Top half of a pluggable optical transceiver's metal body, meeting the bottom half at z=2.75. Datum, mm: tail, middle, underside.
- Cage: 18.35×8.5; stop x=4.2 and key y=6.7–8.25 to x=21, above z=7.1; flaps x=33.8, 0.8 deep, 125 N together; taller only beyond x=52.4.
- Card: z=2.25–3.25; half-width 8.2, then 7 from x=11.85, 5.8 from x=29 to 38; R1.65 notches at (13.5,±6.6); 60 N endwise.
- M1.6×6 screws there and at (58,±5), heads z=0.1.
- Hot copper: x=17.7–28.1, |y|=5.1–7. Optics reach z=7.25.
- Release slider: 0.4 strip flush outside, z=1.2–6.85, dipped 0.8 at x=34–41.5; tongue from x=31.7, z=2.9–5.05; bridge x=65–72.5, top z=10.7; stroke 2.
- Port axis z=4.5: ferrule and pin keeper 7×3, back x=54.25, pushed 12 N; pin heads Ø0.7 behind them at y=±2.3, to x=53.7; flange 12.8×7.2×1.4 at x=60.3; guide 10.7×7.2 to x=67.7, with fingers beside it, 2.2 high, to |y|=6.4; mouth 13×8.
- Ribbon seal 9×6.4×1 at x=52.5; radio-tight seam.
- 200,000 yearly.

I cast it in zinc by the hot-chamber process and plate it with copper and nickel: at this volume one shot has to give the cage faces, card ledges and screw holes together. The roof is 1 mm thick. The nose rises because the 8 mm mouth would otherwise cut through the top.

Most inner faces have draft. The wall behind the ferrule has none, so the plug's push lands square. The rear screw bosses stand in the card's notches, and a thin rib on each bites 0.04 into the card. They take its 60 N: even as free posts, 30 N x 4.75 mm on a 3.5 mm root would be about 34 MPa.

The shoulders keep 2.2 x 0.6 mm of square face above the tongue slot, so 62.5 N on each gives 47 MPa. Pedestals come down beside the optics to 0.35 above the hot copper, for soft pads. Channels 0.65 deep along the seam take a conductive bead.

The part in CadQuery (millimetres):

```python
"""Upper shell."""

from math import radians, tan
import cadquery as cq

HALF, HEIGHT = 18.35 / 2, 8.5
STOP_X = 4.2
SHOULDER_X = STOP_X + 29.6
LEAD_L, LEAD_W = 0.7, 0.2  # lead on the shoulders' edges, over which a lifted flap slides off
RECESS_Z, RAIL_Y = 7.1, 8.25  # recess for the cage's stop, between two rails
KEY_Y, KEY_END = 6.7, 21  # keying groove
WINDOW, WINDOW_Y = 2, 6.2
CANOPY_Z, WALL_X, LEG_END, LEG_R = 5.8, 8.1, 10.4, 1.3  # canopy over the card, and the legs of the end wall
RAMP_X, CREST_X, STEP_X, NOSE_X, NOSE_Z = 57.5, 61.7, 65, 72.5, 10.7
SPLIT_Z, EDGE_R = 2.75, 0.25  # seam of the shells
ROOF_Z = 7.5
LEDGE = 0.6
DRAFT, CORE_DRAFT = 0.5, 1.5
PLAY, RUN = 0.1, 0.15  # clearance a side, in seats and round the slider
CARD_Y = 8.2
CARD_T = 1.0
CARD_Z = SPLIT_Z - CARD_T / 2
CARD_TOP = CARD_Z + CARD_T
WAIST_Y, NECK_X, NECK_Y, CARD_END, ROOM_END = 7.0, 29, 5.8, 38, 47
NOTCH_R, CRUSH = 1.65, 0.04  # the ribs on the rear bosses bite into the card by CRUSH
SCREW_L = 6
HEAD_SUNK = 0.1
REAR_SCREW, FRONT_SCREW = (13.5, 6.6), (58, 5.0)
SCREWS = [(x, side * y) for x, y in (REAR_SCREW, FRONT_SCREW) for side in (-1, 1)]
BOSS_R = 1.5
BOSS_Z = 1.95
PILOT_D, PILOT_DRAFT, PILOT_TOP = 1.52, 0.75, HEAD_SUNK + SCREW_L + 0.5
SHEET, BEND_R, STROKE = 0.4, 0.5, 2.0
ARM_HIGH = 6.85
ARM_END = SHOULDER_X + 0.2
DIP_X = 41.5
TONGUE_X = 31.7
TONGUE_HIGH = 5.05
GROOVE_Y = 7.9
GROOVE_TOP = ARM_HIGH + RUN
GUIDE_Y = HALF - SHEET - RUN
POCKET_Z, POCKET_END, SLOT_X, SLOT_TOP = 7.4, DIP_X + 0.5, TONGUE_X - 0.2, TONGUE_HIGH + RUN
DIP_END = DIP_X + STROKE + 0.3  # from here on the grooves are one sheet deep
PORT_Z = 4.5
CATCH_X = NOSE_X - 1.7
FACE_X = CATCH_X - 8.3
FLANGE_X, FLANGE_T, FLANGE_Y, FLANGE_H = 60.3, 1.4, 6.4, 7.2
GATE_W, GATE_ROOM = 2, 0.6  # the gate on the flange's top edge, and room for its vestige
GUIDE_L = 6
GUIDE_W = 10.7
GUIDE_END = FLANGE_X + FLANGE_T + GUIDE_L
FLOAT = 0.15
FINGER_H = 2.2
MOUTH_Y, MOUTH_H, FLARE = 6.5, 8.0, 0.4
MT_W = 6.4
MT_H = 2.5
MT_L = 8
COLLAR_W = 7
COLLAR_H = 3
COLLAR_SHARE = 0.25
PIN_D = 0.7
PIN_PITCH = 4.6
KEEPER_T = 0.25
BACK_X = FACE_X - MT_L
THRUST_X = BACK_X - KEEPER_T
LENS_Y = 4.9
TOP_PAD = (10.5, 2, 0.5)
TOP_PAD_X = 22.9
TOP_PAD_GAP = 0.35
SEAL_W = 9
SEAL_T = 1
SEAL_X = 52.5
SEAL_REACH = 3.2
CHANNEL_W = 0.75
CHANNEL_H = 0.65
GASKET_LINE = [(15.7, WAIST_Y + 1.1), (NECK_X + 0.6, WAIST_Y + 1.1), (NECK_X + 1.8, NECK_Y + 1.1), (ROOM_END, NECK_Y + 1.1), (ROOM_END + 3.4, 3.5),
               (SEAL_X - SEAL_T / 2, 3.5)]


def outline(corners, plane="XY", origin=(0, 0, 0)):
    """A sketch through corners (u, v), rounded where a corner has a radius as its third number."""
    points = [c[:2] for c in corners]
    sketch = cq.Sketch().polygon(points + points[:1])
    for u, v, radius in (c for c in corners if len(c) == 3):
        sketch = sketch.vertices(cq.selectors.NearestToPointSelector((u, v, 0))).fillet(radius).reset()
    return cq.Workplane(plane, origin=origin).placeSketch(sketch)


def both_sides(corners):
    """The corners of one side, and their mirror image about the u axis."""
    return [(u, -v, *r) for u, v, *r in corners] + corners[::-1]


def block(x0, x1, y0, y1, z0, z1, draft=0, radius=0):
    """A pad or pocket that is sketched at z0 and narrows by its draft toward z1."""
    sketch = cq.Sketch().rect(abs(x1 - x0), abs(y1 - y0))
    if radius:
        sketch = sketch.vertices().fillet(radius).reset()
    return cq.Workplane("XY", origin=((x0 + x1) / 2, (y0 + y1) / 2, z0)).placeSketch(sketch).extrude(z1 - z0, taper=draft)


def pocket(x0, x1, half, z0, z1, draft=0, radius=0):
    return block(x0, x1, -half, half, z0, z1, draft, radius)


def cone(x, y, z0, z1, r0, r1):
    return cq.Solid.makeCone(r0, r1, z1 - z0, pnt=cq.Vector(x, y, z0))


def lean(height, angle=DRAFT):
    return height * tan(radians(angle))


def card_room(gap, start, end):
    """The card's outline from start to end, grown by gap."""
    waist_x = REAR_SCREW[0] - NOTCH_R + gap
    return outline(both_sides([(start, CARD_Y + gap, 0.55), (waist_x, CARD_Y + gap, 0.55), (waist_x, WAIST_Y + gap, 0.5),
                               (NECK_X + gap, WAIST_Y + gap, 0.55), (NECK_X + gap, NECK_Y + gap, 0.5), (end, NECK_Y + gap, 0.55)]),
                   origin=(0, 0, SPLIT_Z))


def mouth():
    """The part of the port's mouth above the seam, with funnels at the nose and before the receptacle's guide."""
    guide, wide = FLANGE_H / 2 + PLAY / 2, MOUTH_H / 2
    steps = [(GUIDE_END - 0.2, guide), (GUIDE_END + 0.3, wide), (NOSE_X - 2 * FLARE, wide), (NOSE_X + 2 * FLARE, wide + 2 * FLARE)]
    profile = [(steps[0][0], SPLIT_Z), *((x, PORT_Z + z) for x, z in steps), (steps[-1][0], SPLIT_Z)]
    half = MOUTH_Y + lean(PORT_Z + wide - SPLIT_Z, CORE_DRAFT)
    room = pocket(GUIDE_END - 1, NOSE_X + 2, half, SPLIT_Z, PORT_Z + wide + 1, CORE_DRAFT)
    return room.intersect(outline(profile, "XZ").extrude(10, both=True))


def strip(corners, thickness, radius):
    """The corners of a strip whose middle line bends by 45 degrees, inward and level in turn, with an inside radius."""
    (x0, y0), *bends, (x1, y1) = corners
    half = thickness / 2
    shift = lean(half, 22.5)
    radii = (radius, radius + thickness)
    outer = [(x + shift, y + half, radii[1 - i % 2]) for i, (x, y) in enumerate(bends)]
    inner = [(x - shift, y - half, radii[i % 2]) for i, (x, y) in enumerate(bends)]
    return [(x0, y0 - half), *inner, (x1, y1 - half), (x1, y1 + half), *outer[::-1], (x0, y0 + half)]


nose_top = NOSE_Z - SHEET - RUN
side = [(0, CANOPY_Z + 0.5), (0, HEIGHT), (RAMP_X, HEIGHT, 1), (CREST_X, NOSE_Z, 2), (STEP_X, NOSE_Z), (STEP_X, nose_top),
        (NOSE_X - lean(nose_top - SPLIT_Z, 1), nose_top), (NOSE_X, SPLIT_Z), (LEG_END, SPLIT_Z, LEG_R),
        (LEG_END - lean(SPLIT_Z, CORE_DRAFT), 0), (WALL_X + lean(CANOPY_Z, 1), 0), (WALL_X, CANOPY_Z, 0.3), (0.5, CANOPY_Z)]
section = [(0, HALF), (SPLIT_Z, HALF), (NOSE_Z, HALF - lean(NOSE_Z - SPLIT_Z))]
shell = outline(side, "XZ").extrude(HALF, both=True)
shell = shell.intersect(outline(both_sides(section), "ZY").extrude(NOSE_X, both=True))
shell = (
    shell.edges()
    .filter(lambda e: e.Center().z > HEIGHT - PLAY and abs(e.Center().y) > 9 and e.Center().x < STEP_X - 1)
    .fillet(EDGE_R)
)

# Seat of the bridge, grooves of the arms, latch pockets and tongue slots
seat = [(GUIDE_Y, SPLIT_Z), (GUIDE_Y, GROOVE_TOP), (GUIDE_Y - lean(3), nose_top, BEND_R + 0.1), (0, nose_top), (0, 12), (10, 12), (10, SPLIT_Z)]
lead = [(SHOULDER_X - LEAD_L, HALF), (SHOULDER_X, HALF - LEAD_W), (ARM_END, HALF - LEAD_W), (ARM_END, HALF)]
for s in (-1, 1):
    shell = shell.cut(outline([(s * y, *rest) for y, *rest in seat], "YZ", (STEP_X, 0, 0)).extrude(10))
    shell = shell.cut(block(SHOULDER_X, NOSE_X + 1, s * (GUIDE_Y - lean(GROOVE_TOP - SPLIT_Z)), s * 10, SPLIT_Z, GROOVE_TOP, DRAFT))
    for start, end, top in ((SHOULDER_X, DIP_END, GROOVE_TOP), (SHOULDER_X, POCKET_END, POCKET_Z), (SLOT_X, SHOULDER_X + 1, SLOT_TOP)):
        shell = shell.cut(block(start, end, s * GROOVE_Y, s * 10, SPLIT_Z, top, DRAFT))
    shell = shell.cut(outline([(x, s * y) for x, y in lead], origin=(0, 0, SPLIT_Z)).extrude(POCKET_Z - SPLIT_Z))

# Room for the card, the rib under the keying groove, pedestals of the top pads and channels of the gaskets
shell = shell.cut(pocket(WALL_X - 1, LEG_END + 2, CARD_Y + 0.2, 0, CARD_TOP, CORE_DRAFT))
shell = shell.cut(card_room(PLAY, LEG_END, CARD_END + 0.3).extrude(CARD_T / 2))
shell = shell.cut(pocket(WALL_X - 1, LEG_END, CARD_Y - LEDGE, CARD_TOP, CARD_TOP + 0.15, 10))
room = card_room(-LEDGE, WALL_X + 1.2, ROOM_END).extrude(ROOF_Z - SPLIT_Z, taper=CORE_DRAFT)
shell = shell.cut(room.faces(">Z").edges().fillet(0.35))
shell = shell.union(block(WALL_X + 0.5, KEY_END + 0.7, KEY_Y - 0.7, RAIL_Y, RECESS_Z - 0.7, ROOF_Z))
start, pad_z = TOP_PAD_X - TOP_PAD[0] / 2 - 0.3, CARD_TOP + TOP_PAD_GAP
shell = shell.cut(pocket(start, NECK_X, WAIST_Y + PLAY, SPLIT_Z, pad_z, radius=0.4))
for s in (-1, 1):
    shell = shell.union(block(start, NECK_X, s * (LENS_Y + PLAY), s * RAIL_Y, ROOF_Z, pad_z, CORE_DRAFT, 0.4))
    channel = [(x, s * y, *r) for x, y, *r in strip(GASKET_LINE, CHANNEL_W, 0.5)]
    shell = shell.cut(outline(channel, origin=(0, 0, SPLIT_Z)).extrude(CHANNEL_H))

# Way of the ribbon, slot of the seal, and seat of the ferrule, whose thrust wall stands square, without draft
way = [(ROOM_END - 1, 4.6), (ROOM_END + 0.5, 4.6), (ROOM_END + 3, 2.1), (SEAL_X, 2.1)]
shell = shell.cut(outline(both_sides(way), origin=(0, 0, SPLIT_Z)).extrude(ROOF_Z - 0.5 - SPLIT_Z, taper=CORE_DRAFT))
shell = shell.cut(pocket(SEAL_X - SEAL_T / 2 - PLAY, SEAL_X + SEAL_T / 2 + PLAY, SEAL_W / 2 + 0.4, SPLIT_Z, PORT_Z + SEAL_REACH, DRAFT))
shell = shell.cut(pocket(SEAL_X, BACK_X + 1, (PIN_PITCH + PIN_D) / 2 + 0.2, SPLIT_Z, PORT_Z + PIN_D, CORE_DRAFT))
shell = shell.cut(pocket(THRUST_X, BACK_X + COLLAR_SHARE * MT_L + FLOAT, COLLAR_W / 2 + PLAY, SPLIT_Z, PORT_Z + COLLAR_H / 2 + PLAY))
shell = shell.cut(pocket(BACK_X, FLANGE_X + 1, MT_W / 2 + RUN, SPLIT_Z, PORT_Z + MT_H / 2 + RUN, DRAFT))

# Cores in the thick sides, slot of the receptacle's flange, and room for its gate, guide and fingers
for s in (-1, 1):
    shell = shell.cut(cone(FRONT_SCREW[0] - 3, s * 5.7, SPLIT_Z, ROOF_Z - 0.5, 1.1, 0.9))
top = PORT_Z + FLANGE_H / 2 + PLAY / 2
shell = shell.cut(pocket(FLANGE_X - RUN, FLANGE_X + FLANGE_T + PLAY, FLANGE_Y + RUN, SPLIT_Z, top, DRAFT))
shell = shell.cut(pocket(FLANGE_X, FLANGE_X + FLANGE_T + GATE_ROOM, GATE_W / 2 + GATE_ROOM, top, top + GATE_ROOM, 10))
shell = shell.cut(pocket(FLANGE_X + 1, GUIDE_END, GUIDE_W / 2 + 0.25, SPLIT_Z, top, CORE_DRAFT, 0.4))
shell = shell.cut(pocket(FLANGE_X + 1, GUIDE_END, FLANGE_Y + 0.25, SPLIT_Z, PORT_Z + FINGER_H / 2 + 0.3, CORE_DRAFT))
shell = shell.cut(mouth())

# Bosses in the card's notches, with a rib that wedges there, and cored holes for the screws
rib = [(BOSS_Z, BOSS_R - PLAY), (SPLIT_Z, NOTCH_R + CRUSH), (ROOF_Z, NOTCH_R + CRUSH)]
for x, y in SCREWS[:2]:
    shell = shell.union(cone(x, y, BOSS_Z, ROOF_Z, BOSS_R, BOSS_R + lean(ROOF_Z - BOSS_Z, 2.5)))
    shell = shell.union(outline(both_sides(rib), "ZX", (x, y, 0)).extrude(0.15, both=True))
for (x, y), z in zip(SCREWS, (BOSS_Z, BOSS_Z, SPLIT_Z, SPLIT_Z)):
    shell = shell.cut(cone(x, y, z, PILOT_TOP, PILOT_D / 2, PILOT_D / 2 - lean(PILOT_TOP - z, PILOT_DRAFT)))

# Stop recess, keying groove and the two windows over the card
shell = shell.cut(pocket(-1, STOP_X, RAIL_Y, RECESS_Z, HEIGHT))
shell = shell.cut(block(0, KEY_END, KEY_Y, RAIL_Y, RECESS_Z, HEIGHT))
windows = (
    cq.Workplane("XY", origin=(0, 0, RECESS_Z))
    .pushPoints([(STOP_X - WINDOW / 2, s * WINDOW_Y) for s in (-1, 1)])
    .box(WINDOW, WINDOW, 4)
)
result = shell.cut(windows)
```
